Two wheels let one person roll a patio grill over paving. Each turns on a fixed steel axle, 10 mm thick, whose centre is 73 mm above the floor. Distances run outward along the axle from the face of its collar.

1. The collar is 16 mm across flats; the leg's side lies 4.3 mm behind its face.
2. Outside the wheel come a loose washer and a hairpin clip. They leave 31.4 mm for the wheel's bearing length, with its play.
3. The clip's centre is at 34.4 mm. It reaches 22 mm from the axis. To come out, it is pulled 21 mm sideways and then tipped outward, as 3 mm of its leg is still in the axle. The axle ends at 39.7 mm.
4. A snap-on cap hides all this. It has four prongs, 11 mm long, at a radius of 45.2 mm. Their barbs reach 45.9 mm, from 7.6 to 8.3 mm behind the surface that the cap lies on.
5. One wheel may carry 150 N.
6. Sun, rain and frost. 120,000 a year.

At this load and walking speed no separate tyre or bearing is needed. The bore presses on the axle with 150 / (10 × 30.5) = 0.5 MPa on average, which polypropylene bears well. So the wheel is one moulding, in a UV-stabilised grade.

It is 146 mm across and 36 mm wide, with a slightly crowned tread. The hub is 30.5 mm long, which leaves 0.9 mm of end play, and its bore is 10.4 mm at the middle.

The outer face has a recess of 46 mm radius, 12 mm deep. The clip needs 22 + 21 = 43 mm before it can be tipped out, so the recess can't be much smaller. Straight out it would take 22 + 24 = 46 mm, and touch the wall. A bead in its wall narrows it to 45.4 mm at 7 mm depth, and the cap's barbs catch behind that.

The back is hollow, so that rim, face, recess and hub stay between about 2.5 and 4 mm thick. Eight ribs tie them together. The mould opens along the axle, and four slides form the tread with its 180 shallow dimples.

The part in CadQuery (millimetres):

```python
"""Wheel. z runs outward along the axle from the back of the rim; the face of the axle's collar is at z = -6.7."""

from math import tan
import cadquery as cq

WHEEL_R = 73
WHEEL_W = 36
RECESS_R = 46
HUB_IN = -6.5
HUB_OUT = 24
SNAP_DEPTH = 7
SNAP_RAMP = 0.6
AXLE_D = 10


def rounded(plane, corners):
    """The closed outline through corners (x, y) or (x, y, radius), the first one sharp."""
    points = [cq.Vector(*c[:2]) for c in corners]
    outline = cq.Workplane(plane).moveTo(*corners[0])
    for k, corner in enumerate(corners[1:], 1):
        if len(corner) == 2:
            outline = outline.lineTo(*corner)
            continue
        at = points[k]
        back, on = (points[k - 1] - at).normalized(), (points[(k + 1) % len(points)] - at).normalized()
        reach = corner[2] / tan(back.getAngle(on) / 2)
        start, end = at + back * reach, at + on * reach
        outline = outline.lineTo(start.x, start.y).tangentArcPoint((end.x, end.y), relative=False)
    return outline.close()


def turned(corners):
    return rounded("XZ", corners).revolve(360, (0, 0, 0), (0, 1, 0))


TREAD_CROWN, DIMPLES, DIMPLE_ROWS, DIMPLE_PITCH, SPOKES = 1.5, 36, 5, 6, 8

edge, face, inside, floor, bore = WHEEL_R - TREAD_CROWN, WHEEL_W, WHEEL_R - 4, HUB_OUT - 3, AXLE_D / 2 + 0.2
wheel = turned([
    (inside, 0), (edge, 0, 1.2), (WHEEL_R + 0.25, face / 2, 53), (edge, face, 5),
    (RECESS_R - 0.2, face), (RECESS_R - SNAP_RAMP, face - SNAP_DEPTH), (RECESS_R, face - SNAP_DEPTH - SNAP_RAMP),  # bead for the hubcap
    (RECESS_R - 0.15, HUB_OUT, 1), (bore + 0.15, HUB_OUT), (bore, (HUB_IN + HUB_OUT) / 2), (bore + 0.15, HUB_IN), (8, HUB_IN), (8.4, floor, 1),
    (RECESS_R + 2.8, floor, 3), (RECESS_R + 3, face - 3, 1), (inside - 0.5, face - 3, 2)])

spoke = (
    rounded("YZ", [(-0.9, 2), (0.9, 2), (1.25, face - 2), (-1.25, face - 2)])
    .extrude(inside + 1)
    .cut(turned([(0, 0), (7, 0), (7, floor + 1), (RECESS_R + 1, floor + 1), (RECESS_R + 1, face), (0, face)]))
)
spokes = [spoke.val().moved(cq.Location((0, 0, 0), (0, 0, k * 360 / SPOKES))) for k in range(SPOKES)]
wheel = wheel.union(cq.Compound.makeCompound(spokes))

ball = cq.Workplane("XY").sphere(4.5).val()


def dimple(row, k, nudge=(0, 0, 0)):
    """The ball that presses dimple k of a row into the tread."""
    z = (row - DIMPLE_ROWS // 2) * DIMPLE_PITCH
    r = min(WHEEL_R, WHEEL_R + 0.25 - (TREAD_CROWN + 0.25) * abs(z) / (face / 2))
    turn = cq.Location((0, 0, 0), (0, 0, (k + row % 2 / 2) * 360 / DIMPLES))
    return ball.moved(turn * cq.Location((r + 3.6 + nudge[0], nudge[1], face / 2 + z + nudge[2])))


for row in range(DIMPLE_ROWS):
    wheel = wheel.cut(cq.Compound.makeCompound([dimple(row, k) for k in range(DIMPLES)]))

# two dimples on the edge of the crown are cut singly, a few microns aside where the kernel misses them
steps = (0, 0.005, -0.005)
nudges = [(x, y, z) for x in steps for z in steps for y in steps]
for k in (8, 12):
    count = wheel.faces("%SPHERE").size()
    for nudge in nudges:
        dimpled = wheel.cut(dimple(3, k, nudge))
        if dimpled.faces("%SPHERE").size() > count:
            wheel = dimpled
            break

result = wheel
```
